This is the outer member of a telescoping robot arm. Positions are from the shoulder axis, along the arm.

- At 48 mm it butts against the screw drive's bearing plate. Two aluminium side plates are welded to its flanks as far as 104 mm; they will be spaced to suit its width.
- Inside slides a square guide, 38.7 mm across, which must not turn.
- The nose bush's flange meets the front end at 500 mm. Its 38.7 mm square spigot reaches 40 mm in and has M3 threads in both flanks: at 480 mm, 15 above the middle, and at 491 mm, 15 above and below.
- A cable chain is screwed on top at 412 mm, a cable clip underneath at 425 mm, 5 mm left of the middle; both use M3.

At 104 mm, lifting bends the arm with 300 N m; a disruptor's kick, with the arm drawn in, briefly with 710. Outdoors, wet and gritty. We need 100 a year.

A guide that must not turn wants a square bore, and a drawn square tube gives that without machining. I take 45 × 45 × 3 mm: 39 mm inside leaves the guide 0.3 mm of play.

The bending check is at the end of the side plates, where welding has softened the metal. The section modulus is (45⁴ − 39⁴) / (6 × 45) = 6,620 mm³, less 160 for the corners, which are rounded to 3 mm outside: 6,460 mm³. So 300 N m gives 46 MPa and the kick's 710 N m 110. Welded 6061 yields at about 110 MPa, so the kick leaves nothing in hand and must be proved by test. A 3 mm wall also takes the M3 threads for cable chain and clip directly, six turns each.

The tube is sawn to 452 mm and drilled. Three 3.4 mm holes in each flank hold the nose bush, which can then be changed from outside when worn. Anodising comes after welding, so that the weld area is covered too.

CAD program (CadQuery, mm):

```python
"""Boom tube: x along the arm from the shoulder axis, y up, z to the right."""

import cadquery as cq

CLEARANCE = {3: 3.4, 4: 4.5, 5: 5.5, 6: 6.6, 8: 9}  # ISO 273, medium

BOOM = 45
BOOM_WALL = 3
BOOM_SPAN = (48, 500)
NOSE_SCREWS, CHAIN_ANCHOR_X, BOOM_CLIP_X, BOOM_CLIP_Z = [(480, 15), (491, 15), (491, -15)], 412, 425, -5
SCREW = 3

tube = (
    cq.Workplane("YZ", origin=(BOOM_SPAN[0], 0, 0))
    .rect(BOOM, BOOM)
    .extrude(BOOM_SPAN[1] - BOOM_SPAN[0])
    .edges("|X")
    .fillet(BOOM_WALL)
    .faces(">X")
    .workplane()
    .rect(BOOM - 2 * BOOM_WALL, BOOM - 2 * BOOM_WALL)
    .cutThruAll()
)

# Clearance holes for the nose screws, through both flanks
nose_holes = (
    cq.Workplane("XY")
    .pushPoints(NOSE_SCREWS)
    .circle(CLEARANCE[SCREW] / 2)
    .extrude(BOOM, both=True)
)

# Tapped holes for the chain anchor (top wall) and the clip (bottom wall)
anchor_hole = (
    cq.Workplane("XZ", origin=(0, BOOM / 2, 0))
    .center(CHAIN_ANCHOR_X, 0)
    .circle(SCREW / 2)
    .extrude(BOOM_WALL)
)
clip_hole = (
    cq.Workplane("XZ", origin=(0, -BOOM / 2, 0))
    .center(BOOM_CLIP_X, BOOM_CLIP_Z)
    .circle(SCREW / 2)
    .extrude(-BOOM_WALL)
)

result = tube.cut(nose_holes).cut(anchor_hole).cut(clip_hole)
```
